The roof of a racing quadcopter carries the battery, strapped round it. Datum: craft centre, x across, y aft, in mm.

- It rests on standoffs 5 across, with M3 screws at x ±16.25, y -77, -32, 36.7 and 78.6.
- Battery and action camera press with 25 N between the middle four.
- The propellers' tips come to x ±22.5 at y ±68.6.
- Two camera walls below have tabs 6.3 x 1.5 and 1.5 long, at x ±15.15, y -66.8 and -42.2. This plate traps them.
- An aerial socket needs a 6.5 hole at (0, 70), and an M3 screw for its guard passes at (0, 54.6).
- Light, for outdoor use; 3,000 a year.

Propeller clearance limits the width, so I make the plate 40 mm wide, 2.5 mm inside the tips. Round the middle standoffs it swells to a 5.1 mm radius, where the propellers are farther off.

It is routed from 1.5 mm phenolic laminate, as thick as the tabs are long. Triangular windows turn it into a truss. Halfway between the middle standoffs 19.6 mm of width is left. With the 25 N spread over 68.7 mm, the moment is 215 N mm and the stress 215 / (19.6 x 1.5² / 6) = 29 MPa, well under the material's 100 MPa or so.

The tab slots are 7.6 x 1.7 mm with round ends. Their lower edges have a 0.3 mm chamfer, since all four tabs must enter at once. Six cross slots lie between the camera walls, the nose is notched, and there is a short slot behind the aerial hole.

CAD program (CadQuery, mm):

```python
"""Top plate."""

import math
import cadquery as cq

THIN_T = 1.5  # this plate and the camera walls
M3_CLEAR = 3.2
LEAD_IN = 0.3
PLAY = 0.2  # between routed pieces
STANDOFF_X = 16.25
NOSE_Y, FORE_Y, AFT_Y, TAIL_Y = -77, -32, 36.7, 78.6  # the four pairs of standoffs
BODY_HALF = 20
CORNER_R = BODY_HALF - STANDOFF_X
CAMERA_BAY = 28.8  # for a camera case or bracket 28 wide
CHEEK_X = (CAMERA_BAY + THIN_T) / 2
CHEEK_Y = (NOSE_Y + FORE_Y) / 2
TAB_PITCH, TAB_SLOT_L, TAB_SLOT_W = 24.6, 7.6, THIN_T + PLAY
TOP_BOSS_R, TOP_BOSS_BLEND_R = 5.1, 3
TOP_NOTCH_CORNER = (7.6, -71.3, 1.6)
TOP_NOTCH_Y, TOP_NOTCH_R = -70.7, 20
VENTS, VENT_FIRST_Y, VENT_PITCH, VENT_L, VENT_W = 6, -64, 5, 20.4, 2
TOP_SIDE_WINDOWS = [
    [(13.8, -20.2, 1.8), (13.8, 25.2, 1.8), (3.2, 2.5, 4)],
    [(13.8, 36, 1.5), (13.8, 59, 3), (2, 59, 4)],
]
TOP_MIDDLE_WINDOWS = [
    (-24.5, 9.5, -4.1, 2.5),
    (28, 8.8, 9.1, 2.5),
    (33.7, 8.8, 50.3, 2.5),
]
SMA_HOLE_D = 6.5  # SMA bulkhead socket
TOP_TAIL_SLOT_Y, TOP_TAIL_SLOT_L, TOP_TAIL_SLOT_W = 77.7, 4.6, 3
ANTENNA_Y = 70
ANTENNA_SCREW_Y = 54.6


def pair(x, y):
    return [(x, y), (-x, y)]


def four(x, y):
    return pair(x, y) + pair(x, -y)


def mirrored(points):
    """The other side of a half outline, in the order that carries on round it."""
    return [(-x, y, radius) for x, y, radius in reversed(points) if x]


CAGE_SCREWS = [spot for y in (NOSE_Y, FORE_Y, AFT_Y) for spot in pair(STANDOFF_X, y)]
ANTENNA_SCREWS = pair(STANDOFF_X, TAIL_Y) + [(0, ANTENNA_SCREW_Y)]
TAB_SLOTS = [(x, CHEEK_Y + y) for x, y in four(CHEEK_X, TAB_PITCH / 2)]
VENT_SPOTS = [(0, VENT_FIRST_Y + k * VENT_PITCH) for k in range(VENTS)]


def rounded(corners):
    """A prism, as thick as the plate, on a polygon of corners (x, y, radius)."""
    prism = cq.Workplane("XY").polyline([(x, y) for x, y, _ in corners]).close().extrude(THIN_T)
    for x, y, radius in corners:
        if radius:
            corner = cq.selectors.NearestToPointSelector((x, y, THIN_T / 2))
            prism = prism.edges("|Z").edges(corner).fillet(radius)
    return prism


def belt(circles):
    """An outline of arcs and their common tangents, anticlockwise round circles (x, y, radius). A negative radius is a hollow."""
    tangents = []
    for (x0, y0, r0), (x1, y1, r1) in zip(circles, circles[1:] + circles[:1]):
        heading = math.atan2(y1 - y0, x1 - x0) - math.asin((r1 - r0) / math.hypot(x1 - x0, y1 - y0))
        out_x, out_y = math.sin(heading), -math.cos(heading)
        tangents.append(((x0 + out_x * r0, y0 + out_y * r0), (x1 + out_x * r1, y1 + out_y * r1)))
    outline = cq.Workplane("XY").moveTo(*tangents[0][0])
    for (_, end), (onward, _) in zip(tangents, tangents[1:] + tangents[:1]):
        outline = outline.lineTo(*end).tangentArcPoint(onward, relative=False)
    return outline.close()


def triangle(base, half, tip, radius):
    """A truss window on the keel line."""
    return rounded([(-half, base, radius), (half, base, radius), (0, tip, radius)])


def beside_boss(edge):
    """Whether an upright edge is where a boss meets the plate's side."""
    spot = edge.Center()
    on_side = math.isclose(abs(spot.x), BODY_HALF, abs_tol=1e-4)
    return on_side and FORE_Y - TOP_BOSS_R < spot.y < AFT_Y + TOP_BOSS_R


def slot_mouth(edge):
    """Whether an edge of the upper face belongs to one of the four tab slots."""
    spot = edge.Center()
    return abs(abs(spot.x) - CHEEK_X) < TAB_SLOT_W and NOSE_Y < spot.y < FORE_Y


notch_x, notch_y, notch_r = TOP_NOTCH_CORNER
side = [
    (0, TOP_NOTCH_Y + TOP_NOTCH_R, TOP_NOTCH_R),
    (notch_x, notch_y, -notch_r),
    (STANDOFF_X, NOSE_Y, CORNER_R),
    (STANDOFF_X, TAIL_Y, CORNER_R),
]
bosses = (
    cq.Workplane("XY")
    .pushPoints(pair(STANDOFF_X, FORE_Y) + pair(STANDOFF_X, AFT_Y))
    .circle(TOP_BOSS_R)
    .extrude(THIN_T)
)
plate = (
    belt(side + mirrored(side))
    .extrude(THIN_T)
    .union(bosses)
    .edges("|Z")
    .filter(beside_boss)
    .fillet(TOP_BOSS_BLEND_R)
)
for window in TOP_SIDE_WINDOWS:
    plate = plate.cut(rounded(window)).cut(rounded(mirrored(window)))
for window in TOP_MIDDLE_WINDOWS:
    plate = plate.cut(triangle(*window))

slots = cq.Workplane("XY").pushPoints(TAB_SLOTS).slot2D(TAB_SLOT_L, TAB_SLOT_W, 90).extrude(THIN_T)
vents = cq.Workplane("XY").pushPoints(VENT_SPOTS).slot2D(VENT_L, VENT_W).extrude(THIN_T)
tail_slot = (
    cq.Workplane("XY")
    .center(0, TOP_TAIL_SLOT_Y)
    .slot2D(TOP_TAIL_SLOT_L, TOP_TAIL_SLOT_W, 90)
    .extrude(THIN_T)
)
plate = plate.cut(slots).cut(vents).cut(tail_slot)
# this face goes down, onto the camera walls
plate = plate.faces(">Z").edges().filter(slot_mouth).chamfer(LEAD_IN)

sma_hole = cq.Workplane("XY").center(0, ANTENNA_Y).circle(SMA_HOLE_D / 2).extrude(THIN_T)
screw_holes = (
    cq.Workplane("XY")
    .pushPoints(CAGE_SCREWS + ANTENNA_SCREWS)
    .circle(M3_CLEAR / 2)
    .extrude(THIN_T)
)
result = plate.cut(sma_hole).cut(screw_holes)
```
